When a fuse blows in our breaker, its striker pushes a yoke that trips all three poles. The yoke swings about 7° on two studs, one at each side of the fuse tray. Design the stud.

The tray's side is 3 mm sheet with a reamed hole of 5. Starting 0.5 outside it comes the yoke's leg, also 3 thick, with a hole of 7. The leg must turn freely and must not come off, and the stud has to go in from outside once the yoke is in place.

If all three fuses blow, their strikers push with 40 N each, 59 above the pivot, against a link 34 below it on one side. The stud on that side then takes about 280 N across its axis.

It moves rarely, but must never stick after years indoors. Two per breaker makes 800 a year.

This is a small headed pivot that must stay free for years and then work once. I turn it from free-cutting steel and zinc plate it. Seat and journal are cut in one chucking, so they are true to each other.

The journal is 6.94 in diameter, 0.06 smaller than the yoke's hole, and 3.7 long. That holds the 3 mm leg with 0.7 of end play, so a slightly wide or narrow yoke cannot bind.

The seat is 5.03, a press fit in the tray's hole, and 3.5 long, so it passes right through the sheet. The step between the two diameters stops against the tray and sets the end play without a gauge. A head of 10, 2 thick, keeps the leg on.

The load acts about 2 from the tray's face. On the 5 mm seat that gives 280 x 2 / 12.3 = 46 MPa, which this steel carries easily.

The model, in build123d:

```python
"""Yoke stud."""

from build123d import *

SHEET = 3
PLAY = 0.06
TIGHT = 0.03


def outline(*points):
    """A polygon; a third number rounds that corner."""
    with BuildSketch() as sketch:
        corners = [p[:2] for p in points]
        clockwise = sum(a[0] * b[1] - a[1] * b[0] for a, b in zip(corners, corners[1:] + corners[:1])) < 0
        Polygon(*(corners[::-1] if clockwise else corners), align=None)
        for u, v, radius in (p for p in points if len(p) == 3):
            fillet(sketch.vertices().sort_by_distance((u, v, 0))[0], radius)
    return sketch.sketch


X, Y, Z = Vector(1, 0, 0), Vector(0, 1, 0), Vector(0, 0, 1)
WAYS = {"x": X, "y": Y, "z": Z}


def turned(*steps, bore=0, axis="z", edge=0, mode=Mode.ADD):
    """Revolves steps (diameter, from, to), given in rising order; edge chamfers both ends."""
    rim = [p for d, a, b in steps for p in ((d / 2, a), (d / 2, b))]
    if edge:
        (r0, a), (r1, b) = rim[0], rim[-1]
        rim = [(r0 - edge, a), (r0, a + edge), *rim[1:-1], (r1, b - edge), (r1 - edge, b)]
    section = outline((bore / 2, steps[0][1]), *rim, (bore / 2, steps[-1][2]))
    radial = Y if axis == "x" else X
    revolve(Plane((0, 0, 0), radial, radial.cross(WAYS[axis])) * section, Axis((0, 0, 0), WAYS[axis]), mode=mode)


journal = SHEET + 0.7
seat = SHEET + 0.5

with BuildPart() as part:
    turned((5 + TIGHT, -journal - seat, -journal), (7 - PLAY, -journal, 0), (10, 0, 2), edge=0.4)

result = part.part
```
